- Two of these, back to back on a hub, make a road roller for a rubber track. With eight rollers per machine and 200 machines, that is 3,200 a year.
- Datum: the roller's axis and its middle plane.
- Hub: a 53 mm seat on each side, with a shoulder 28 from the middle. The rim is welded there.
- Track: its flat inner face runs 65 from the axis. Guide horns, 20 high, pass between the two rims and reach 21.5 to each side of the middle.
- Surroundings: the beam's flanges stand 73 to each side, and its web 69 above the axis.
- Load: 1.4 kN radially, shock included, and side rubbing from the horns.
- Runs in wet grit.

A wide tread on a narrow hub seat suggests a dished rim: a disc that turns into a cylinder. I spin it from a round blank of 3 mm DC01, which is soft enough to flow over the corner. Spinning needs one simple former, while a deep-drawing tool would be hard to justify for 3,200 pieces.

The outside diameter is 130 mm and the width 36 mm. Seated against its shoulder, the rim reaches 64 mm from the middle and clears the beam's flanges by 9 mm. Its tread, 65 mm from the axis, clears the web by 4 mm. Its disc faces the guide horns with 6.5 mm to spare. The bend has an inside radius of 4 mm, so the outer corner is rounded to 7 mm and leads a wandering horn back without cutting it.

The 53.3 mm hole slips over the hub's seat for welding. Rim and hub are zinc-plated together afterwards, since the tread would soon wear through paint.

The model, in build123d:

```python
"""Roller rim. z = 0 is the disc's face on the hub's shoulder, 28 from the roller's middle plane; z points away from that plane."""

from build123d import *

ROLLER_D = 130
RIM_W = 36
RIM_T = 3
RIM_R = 4
HUB_SEAT = 53
RIM_HOLE = HUB_SEAT + 0.3


def corner_at(sketch, point):
    return sketch.vertices().sort_by_distance(tuple(Vector(point)))[0]


def folded(points, t, r, plane):
    """Section of a folded sheet: the points run along one face, and the metal lies to their left."""
    near = [Vector(p) for p in points]
    lefts = [(b - a).normalized().rotate(Axis.Z, 90) for a, b in zip(near, near[1:])]
    turns = list(zip(lefts[:1] + lefts, lefts + lefts[-1:]))
    far = [p + (a + b) * (t / (1 + a.dot(b))) for p, (a, b) in zip(near, turns)]
    with BuildSketch(plane) as section:
        Polygon(*[(p.X, p.Y) for p in near + far[::-1]], align=None)
        for p, q, (a, b) in list(zip(near, far, turns))[1:-1]:
            inside, outside = (q, p) if a.cross(b).Z > 0 else (p, q)
            fillet(corner_at(section, outside), r + t)
            fillet(corner_at(section, inside), r)
    return section.sketch


d = ROLLER_D

with BuildPart() as rim:
    revolve(folded([(RIM_HOLE / 2, 0), (d / 2, 0), (d / 2, RIM_W)], RIM_T, RIM_R, Plane.XZ), Axis.Z)

result = rim.part
```
